- Holds a small plate with a 26 g satellite receiver above a drone's arm. Two are used, 44 mm apart, facing opposite ways.
- The arm is a 20 mm laminate tube; its free end is open while the clips are fitted.
- The plate's underside lies 13 mm above the tube's axis.
- An upright M3 × 35 screw, 14.5 mm to one side of the axis, comes down through the 1.5 mm plate to a lock nut.
- The clip must not creep along or round the tube under vibration.
- 1,000 a year, for dry outdoor use.

I let the plate's screw do two jobs, so the clip is a closed ring with a post beside it, and a 1 mm slit runs through the post into the ring. Tightening the plate's screw closes the slit and draws the ring onto the tube. The bore is 20.1 mm, so the ring slides on freely and has little to close.

The ring is 26 mm across and 10 mm wide, which brings its top level with the post's, 13 mm above the axis, and the plate rests on both. The post is 8 mm across, with a 3 mm web to the ring. I mould it in ABS, which flexes enough to clamp without marking the laminate. Slides form the post's ends and its screw hole.

The part in CadQuery (millimetres):

```python
"""Receiver clip. A ring with a slit post; the screw that holds the receiver's plate draws it shut on the tube."""

from math import radians, tan
import cadquery as cq

PLATE_GAP = 26
DRAFT = 1
TUBE_D = 20
POST_D = 8
PIVOT_D = 3.2
LATCH_POST = 14.5
JAW_W = 10
GPS_BORE = TUBE_D + 0.1
SLIT = 1


def post_hole(length):
    """A screw hole cored from both ends."""
    waist, mouth = PIVOT_D / 2 - 0.03, PIVOT_D / 2 + 0.1
    return (
        cq.Workplane("XZ")
        .polyline([(0, -length / 2), (mouth, -length / 2), (waist, 0), (mouth, length / 2), (0, length / 2)])
        .close()
        .revolve(360, (0, 0), (0, 1))
    )


top, lean = PLATE_GAP / 2, tan(radians(DRAFT * 0.6)) * JAW_W / 2
slit = (
    cq.Workplane("YZ")
    .center(-TUBE_D / 2, 0)
    .rect(TUBE_D, SLIT)
    .extrude(JAW_W, both=True, taper=-DRAFT)
)
bore = (
    cq.Workplane("XY")
    .polyline([(-JAW_W / 2, 0), (JAW_W / 2, 0), (JAW_W / 2, GPS_BORE / 2 + lean), (0, GPS_BORE / 2), (-JAW_W / 2, GPS_BORE / 2 + lean)])
    .close()
    .revolve(360, (0, 0), (1, 0))
    .union(slit)
)

post = cq.Workplane("XY").cylinder(PLATE_GAP, POST_D / 2).translate((0, -LATCH_POST, 0))
web = cq.Workplane("XY").box(3, LATCH_POST - 4, PLATE_GAP - 2).translate((0, -LATCH_POST / 2 - 2, 0))  # web between ring and post
clip = (
    cq.Workplane("XY")
    .polyline([(-JAW_W / 2, 0), (JAW_W / 2, 0), (JAW_W / 2, top - lean), (0, top), (-JAW_W / 2, top - lean)])
    .close()
    .revolve(360, (0, 0), (1, 0))
    .union(post)
    .union(web)
    .cut(bore)
    .cut(post_hole(PLATE_GAP).translate((0, -LATCH_POST, 0)))
)

result = clip
```
